Beside the hinged lid of a benchtop centrifuge, the housing's deck needs a raised cover so that the top runs level across the machine. Taking x forward from the spindle axis, y to the right and z from the bench: the deck lies at z 304 and falls 16 degrees ahead of x 258. It is 1.5 mm thick and has 5.5 mm holes at x -150 and 200, y 305 and 435, reachable from below only. The lid's side is at y 282.5 and must swing past freely; its top is at z 345 and curves down toward the front. The housing ends at x -282 and y 462.5, and a front cover begins on a line from x 294, z 299 to x 310, z 339. Behind that line a steel wall, from x 291 to 294 and y 290.5 to 457.5, stands up to z 324. Nothing rests on the cover, which is wiped with detergent or 70% ethanol. The yearly need is 2,000, and no screws may show.

The lid next door sets the outline: a flat top at z 345 that curves down at the front on a 215 mm radius. A hollow shell does this with little weight, so I mould it in flame-retardant ABS with even 3 mm walls, pulled straight up. The sides have 0.6 degrees of draft and the outer edges 2.5 mm fillets.

The wall beside the lid stands at y 284.5, which leaves 2 mm for the lid to swing past. The foot sits on the deck and follows its slope at the front. The cap has no front wall of its own, as the steel wall stands up inside it there, 7 mm below the roof.

Screws come up through the deck, so none show. Four bosses, 8.5 mm across at the foot, run down from the roof to the deck. Each takes a 4.8 x 16 mm tapping screw, with 14.5 mm of it in the plastic. The bosses widen toward the roof and their pilot holes narrow, so both leave the mould freely.

CAD program (CadQuery, mm):

```python
"""Bay cap."""

from math import atan2, cos, radians, sin, tan
import cadquery as cq

WALL = 3
BOSS_D = 8.5
PILOT_D = 3.9
HALF = 282.5
RIGHT = 462.5
REAR = -282
SEAM = 294
DECK = 304
FLAP_X = 258
BAY_SCREWS = [(x, y) for x in (-150, 200) for y in (305, 435)]
SHOULDER = 345


def bosses(starts, length, within):
    """The room within a moulding, less drafted screw bosses that run into its wall."""
    post = cq.Solid.makeCone(BOSS_D / 2, BOSS_D / 2 + length * tan(radians(0.6)), length)
    pilot = cq.Solid.makeCone(PILOT_D / 2 + 0.1, PILOT_D / 2 + 0.1 - length * tan(radians(0.55)), length)
    boss = post.cut(pilot)
    posts = (
        cq.Workplane("XY", origin=(0, 0, DECK))
        .pushPoints(starts)
        .eachpoint(lambda loc: boss.moved(loc))
    )
    return within.cut(posts)


def shoulder_form(x0, x1, y0, y1, inset=0):
    """The cap as a solid, flat, then curving down to the front; with an inset, the room in it, open at the front."""
    # The top runs flat, bends through an arc and slopes straight down to the front
    slope = atan2(21, x1 + 20 - 263)
    bend_x = 263 - 215 * tan(slope / 2)
    radius = 215 - inset
    end_x = bend_x + radius * sin(slope)
    end_z = SHOULDER - 215 + radius * cos(slope)
    top = (
        cq.Workplane("XZ", origin=(0, y1 + 1, 0))
        .moveTo(-320, 280)
        .lineTo(-320, SHOULDER - inset)
        .lineTo(bend_x, SHOULDER - inset)
        .threePointArc(
            (bend_x + radius * sin(slope / 2), SHOULDER - 215 + radius * cos(slope / 2)),
            (end_x, end_z),
        )
        .lineTo(end_x + 30 * cos(slope), end_z - 30 * sin(slope))
        .lineTo(end_x + 30 * cos(slope), 280)
        .close()
        .extrude(y1 - y0 + 2)
    )
    front = cq.Workplane("XY").box(
        330 - x1 - inset, y1 - y0 + 2, 80, centered=False
    ).translate((x1 + inset, y0 - 1, 280))

    form = (
        cq.Workplane("XY", origin=(0, 0, 290))
        .polyline([
            (x0 + inset, y0 + inset),
            (320, y0 + inset),
            (320, y1 - inset),
            (x0 + inset, y1 - inset),
        ])
        .close()
        .extrude(60, taper=0.6)
        .intersect(top)
        .cut(front)
    )
    if not inset:
        form = (
            form.edges()
            .filter(lambda e: e.Center().z > 300 and e.Center().x < x1 - 0.1)
            .fillet(2.5)
        )
    return form


def bay_form(inset=0):
    return shoulder_form(REAR, 303, HALF + 2, RIGHT, inset)


def under_bay_cap():
    return (
        cq.Workplane("XZ", origin=(0, 600, 0))
        .polyline([
            (-400, 250),
            (-400, DECK),
            (FLAP_X + 4, DECK),
            (SEAM - 2, 295.5),
            (SEAM + 10.5, 328),
            (420, 328),
            (420, 250),
        ])
        .close()
        .extrude(400)
    )


cap = (
    bay_form()
    .cut(bosses(BAY_SCREWS, 45, bay_form(WALL)))
    .cut(under_bay_cap())
)

result = cap
```
